In the large joints of a robot arm, this part connects the gear's output to the link that carries the joint. Depths are from the face that seats on the link.
- Link: a socket of Ø82, 7.7 deep, with twelve radial M2.5 screws at 3.3 and, midway between two of them, a slot for a 3 mm pin. Its floor is open in the centre.
- Gear: a Ø59.98 ring that seats at 12. Twelve M3x25 screws on a 54 mm circle pass through it into threads behind.
- A bearing 6803 (Ø26 x 5) from 7 to 12, with a 0.8 mm wave washer under it.
- A lip seal for Ø65 from 8 to 12, which rubs as the joint turns.
- A Ø12.46 tube, bonded in on the axis. Its head has flats 13.16 apart, is 1.2 thick and ends 4.5 in front of the face.
- Load: 122 Nm at worst. 6,000 a year.

One turned piece holds the link, gear, bearing and tube on one axis, which four separate parts would not. It is 7075-T6 for the many small threads, and hard anodised because the seal rubs on it.

A Ø81.96 spigot, 7.4 mm long, fills the link's socket and carries the radial threads and the pin's hole. Behind it a Ø65 land runs to 14 mm, with a 0.8 mm chamfer that opens the seal's lip during fitting. A Ø60 recess, 2 mm deep, centres the gear ring. The Ø26 seat goes down to 6.2 mm to take bearing and washer.

At 122 Nm each of the twelve M3 screws must hold 122 / (12 x 0.027) = 377 N by friction. At 0.15 that takes 2.5 kN of preload. The screws must be of class 12.9, as class 8.8 ends at about 2.3 kN. Counterbores sink their heads below the face.

A Ø17 hub lengthens the tube's seat, and a slot across it keys the tube's head.

The part in build123d (millimetres):

```python
"""Large output flange. The face that seats on the link lies at z = -66, and depths from it run along +Z."""

import math
from dataclasses import dataclass
from build123d import *

SLIP = 0.04
LEAD_IN = 0.4
PITCH = {2: 0.4, 2.5: 0.45, 3: 0.5, 4: 0.7, 6: 1.0}
CLEAR = {2: 2.2, 2.5: 2.9, 3: 3.4, 6: 6.6}
BAND_WALL, SLIDE_WALL, SKIRT_WALL, LEDGE = 1, 0.5, 2.5, 1.5
LAND = 1
RING_LAND = 2
SEAM_GAP = 0.3
OUTPUT_SEAL_LEAD_IN = 0.8
SEAM_THREAD = 2.5
SEAM_SCREW_AT = 3.3
SEAM_TAP_DEPTH = 6.5
CLOCK_PIN = 3
CLOCK_PIN_DEPTH = 4
WEB = 6
BEARING_WIDTH, BEARING_SECTION, PRELOAD_GAP = 5, 9, 0.8
TUBE_HEAD = 1.2
PILOT_RIM = 2
FLANGE_COUNTERBORE = 3.5
SEAL_PLATE = 4.5
PLATE = 4
PLATE_SPIGOT = 2.5
PIN_LENGTH = 6.8
PIN_SINK = 1.7
SPRING_FITTED = 10
STAR = 1.5
SPACER = 1
CLUTCH_PLATE = 0.8
LINING = 0.5
SHIM = 0.3
CLUTCH_ROOM = 8.2
CLUTCH_FLAT = 0.8
ENCODER_RING = 4
RING_GAP = 0.9
HOLDER = 8
HOLDER_FOOT = 1.4
HOLDER_WALL = 1.5
HOLDER_EAR = 4.6
TIE_POST = 5
BOARD_POST = 18
BOARD = 1.6
PLUNGER = 2


@dataclass(frozen=True)
class Size:
    """Measures of a whole joint, of which this part needs only some. Origin on the joint's axis, +Z from the link into the joint, +X at the pin."""
    name: str
    dia: float
    out: float  # to the face of the output flange
    neck: float  # to the shoulder of the side port
    band: float
    blend: float
    rib_sink: float  # the side port's ribs, below its shoulder
    rim: float  # the slanted rim, on the axis
    top: float
    post_radius: float
    cap_post: float
    seam_screws: int
    gear: int  # trade size: the pitch diameter in tenths of an inch
    gear_dia: float
    gear_length: float
    gear_circle: float
    gear_screws: int
    spline_dia: float
    spline_width: float
    spline_circle: float
    screw: float
    screw_length: float
    flange: float
    flange_hub: float  # round the wire tube, above the flange's face
    stator_dia: float
    rotor_dia: float
    stack: float
    winding: float
    journal: float
    spokes: int  # of the brake star
    spoke_root: float
    star_hub: float
    disc: tuple  # the clutch's disc springs: diameter, thickness, free and fitted height, newtons
    motor_ring: float
    output_ring: float
    wire_way: float
    guard_wall: float  # between the brake star and the wires
    bundle: float  # the bus in the hollow shaft, as its bush grips it
    fuse: float  # amps, ahead of J2
    plugs: tuple  # family and pins of J1 (from the neck), J2 (from the hollow shaft) and J3 (motor)
    sockets: tuple  # their x, y and turn

    r = property(lambda s: s.dia / 2)
    skirt = property(lambda s: s.band - LAND - SEAM_GAP)
    ring_width = property(lambda s: s.skirt + RING_LAND)
    skirt_dia = property(lambda s: s.dia - 2 * (BAND_WALL + SLIDE_WALL))
    socket_dia = property(lambda s: s.skirt_dia - 2 * SKIRT_WALL)
    throat_dia = property(lambda s: s.socket_dia - 2 * LEDGE)
    pitch_dia = property(lambda s: round(s.gear * 2.54, 1))
    race_dia = property(lambda s: s.spline_dia + 3)
    bearing = property(lambda s: {15: "6802", 17: "6803"}[s.journal])
    bearing_dia = property(lambda s: s.journal + BEARING_SECTION)
    groove_dia = property(lambda s: {15: 14.3, 17: 16.2}[s.journal])  # DIN 471
    shim_dia = property(lambda s: {15: 21, 17: 24}[s.journal])  # DIN 988
    clutch_dia = property(lambda s: s.journal + 5)
    clutch_flats = property(lambda s: s.journal - 2 * CLUTCH_FLAT)
    cam_bore = property(lambda s: s.journal + 1)
    seal_land = property(lambda s: s.journal + 3)
    output_land = property(lambda s: s.spline_dia + 5)
    shaft_dia = property(lambda s: s.journal + 2)
    tube_dia = property(lambda s: s.journal - 5)
    tube_bore = property(lambda s: s.journal - 8)
    tube_seat = property(lambda s: s.tube_dia + 0.5)
    tube_flats = property(lambda s: s.tube_dia + 1.2)
    tube_head = property(lambda s: s.tube_dia + 3)
    hub_dia = property(lambda s: s.tube_dia + 5)
    steady = property(lambda s: {10: "6700", 12: "6701"}[s.tube_dia])  # the bearing at the wire tube's encoder end
    steady_dia = property(lambda s: {10: 15, 12: 18}[s.tube_dia])
    holder_dia = property(lambda s: s.steady_dia + 2 * HOLDER_WALL)
    ear_span = property(lambda s: s.holder_dia + 1 + HOLDER_EAR)
    recess_dia = property(lambda s: s.stator_dia + 2)
    pilot_dia = property(lambda s: s.stator_dia - 1.5)
    plate_dia = property(lambda s: 2 * s.post_radius + 6.6)
    board_dia = property(lambda s: 2 * s.post_radius + 7.8)
    pin_radius = property(lambda s: s.stator_dia / 2 + 3.5)
    guard_dia = property(lambda s: 2 * s.pin_radius - PLUNGER - 0.2)
    way_floor = property(lambda s: s.guard_dia / 2 + s.guard_wall)
    way_radius = property(lambda s: s.way_floor + s.wire_way / 2)
    tie_radius = property(lambda s: s.way_floor - TIE_POST / 2 - 0.3)
    z_end = property(lambda s: s.band - LAND - s.out)
    z_hub = property(lambda s: -s.out - s.flange_hub)
    z_spline = property(lambda s: s.flange - s.out)
    z_floor = property(lambda s: s.z_spline - BEARING_WIDTH - PRELOAD_GAP)  # of the front bearing's seat
    z_cam = property(lambda s: s.z_spline + s.spline_width + 3)
    z_web = property(lambda s: s.z_spline + s.gear_length)
    z_gear_screw = property(lambda s: s.z_web + WEB - s.screw_length)
    z_stack = property(lambda s: s.z_web + SEAL_PLATE + 1 + s.winding)
    z_stack_top = property(lambda s: s.z_stack + s.stack)
    z_bearing = property(lambda s: s.z_stack_top + s.winding + 1)
    z_sleeve = property(lambda s: s.z_bearing + PLATE_SPIGOT)
    z_plate = property(lambda s: s.z_sleeve + PLATE)
    z_pin = property(lambda s: s.z_plate - PIN_SINK)
    z_spring = property(lambda s: s.z_pin - PIN_LENGTH - SPRING_FITTED)
    z_spacer = property(lambda s: s.z_bearing + BEARING_WIDTH)
    z_flats = property(lambda s: s.z_spacer + SPACER / 2)
    z_star = property(lambda s: s.z_spacer + SPACER + CLUTCH_PLATE + LINING)
    z_discs = property(lambda s: s.z_star + STAR + LINING + CLUTCH_PLATE)
    z_circlip = property(lambda s: s.z_discs + 2 * s.disc[3] + SHIM)
    z_motor_ring = property(lambda s: s.z_spacer + CLUTCH_ROOM)
    z_output_ring = property(lambda s: s.z_motor_ring + ENCODER_RING + RING_GAP)
    z_board = property(lambda s: s.z_plate + BOARD_POST)
    z_steady = property(lambda s: s.z_board + BOARD + HOLDER_FOOT)
    z_lid = property(lambda s: s.z_board + BOARD + HOLDER)
    z_cap_seat = property(lambda s: s.z_board + BOARD + s.cap_post)


LARGE = Size("Large", dia=90, out=66, neck=54, band=9, blend=8, rim=41, top=58, post_radius=38,
             rib_sink=5.5, cap_post=17, seam_screws=12, gear=17, gear_dia=80, gear_length=26.5, gear_circle=74, gear_screws=12,
             spline_dia=60, spline_width=6.5, spline_circle=54, screw=3, screw_length=25, flange=12, flange_hub=4.5,
             stator_dia=60, rotor_dia=36, stack=18, winding=4, journal=17, motor_ring=44, output_ring=28,
             spokes=3, spoke_root=7, star_hub=24, disc=(29, 0.5, 1.2, 0.65, 152),
             wire_way=8, guard_wall=2.8, bundle=3, fuse=0, plugs=(("XH", 8), ("XH", 8), ("VH", 3)), sockets=((24, -12, 90), (11, 14.5, 0), (-1, -27, 0)))
UP = (Align.CENTER, Align.CENTER, Align.MIN)
DOWN = (Align.CENTER, Align.CENTER, Align.MAX)


def polar(radius, angle, z=0.0):
    return (radius * math.cos(math.radians(angle)), radius * math.sin(math.radians(angle)), z)


def pattern(circle, count, z=0.0, half_step=False):
    """Evenly spaced points on a bolt circle."""
    return [polar(circle / 2, (k + half_step / 2) * 360 / count, z) for k in range(count)]


def radial(radius, angle, z):
    """A place on a cylinder, with +Z pointing outward."""
    return Plane(polar(radius, angle, z), x_dir=(0, 0, 1), z_dir=polar(1, angle)).location


def seam_screw_places(s, radius):
    return [radial(radius, (k + 0.5) * 360 / s.seam_screws, SEAM_SCREW_AT) for k in range(s.seam_screws)]


def half_section(outside, inside=None):
    """Half section of a round piece. Both lists rise in z: (diameter, z), then a chamfer, or a radius with a minus sign."""
    inside = inside or [(0, outside[0][1]), (0, outside[-1][1])]
    corners = [*outside, *inside[::-1]]
    with BuildSketch(Plane.XZ) as section:
        Polygon(*[(c[0] / 2, c[1]) for c in corners], align=None)
        for d, z, size in (c for c in corners if len(c) == 3):
            corner = section.vertices().sort_by_distance((d / 2, z, 0))[0]
            chamfer(corner, size) if size > 0 else fillet(corner, -size)
    return section.sketch


def holes(places, dia, depth):
    """Holes from each place along its +Z, or against it if the depth is negative."""
    with Locations(*places):
        Cylinder(dia / 2, abs(depth), align=UP if depth > 0 else DOWN, mode=Mode.SUBTRACT)


def spigot_holes(s, seam):
    """Threads and the clocking pin's hole in a spigot."""
    holes([seam.location * p for p in seam_screw_places(s, s.socket_dia / 2)], SEAM_THREAD, -SEAM_TAP_DEPTH)
    holes([seam.location * p for p in seam_screw_places(s, s.socket_dia / 2)], SEAM_THREAD - PITCH[SEAM_THREAD], -SEAM_TAP_DEPTH - 1.5)
    holes([seam.location * radial(s.socket_dia / 2, 0, SEAM_SCREW_AT)], CLOCK_PIN, -CLOCK_PIN_DEPTH - 2.5)


def output_flange_profile(s):
    """Hub, spigot and the output seal's land; the wire tube's seat, the front bearing's and the circular spline's."""
    face, floor, rim = -s.out, s.z_floor, s.z_spline + PILOT_RIM
    return ([(s.hub_dia, s.z_hub, 0.3), (s.hub_dia, face), (s.socket_dia - SLIP, face, LEAD_IN), (s.socket_dia - SLIP, face + s.skirt - 0.3),
             (s.output_land, face + s.skirt - 0.3), (s.output_land, rim, OUTPUT_SEAL_LEAD_IN)],
            [(s.tube_seat, s.z_hub), (s.tube_seat, floor), (s.bearing_dia, floor), (s.bearing_dia, s.z_spline, LEAD_IN),
             (s.spline_dia, s.z_spline), (s.spline_dia, rim, LEAD_IN)])


s = LARGE

with BuildPart() as flange:
    revolve(half_section(*output_flange_profile(s)))
    with Locations((0, 0, s.z_hub)):  # the slot that keys the wire tube's head
        Box(s.hub_dia + 2, s.tube_flats, TUBE_HEAD, align=UP, mode=Mode.SUBTRACT)
    with Locations((0, 0, s.z_hub + TUBE_HEAD)):
        Cone(s.tube_seat / 2 + 0.3, s.tube_seat / 2 - 0.7, 1, align=UP, mode=Mode.SUBTRACT)
    holes(pattern(s.spline_circle, s.seam_screws, -s.out), CLEAR[s.screw], s.flange)
    holes(pattern(s.spline_circle, s.seam_screws, -s.out), 2 * s.screw, FLANGE_COUNTERBORE)
    spigot_holes(s, Plane.XY.offset(-s.out))

result = flange.part
```
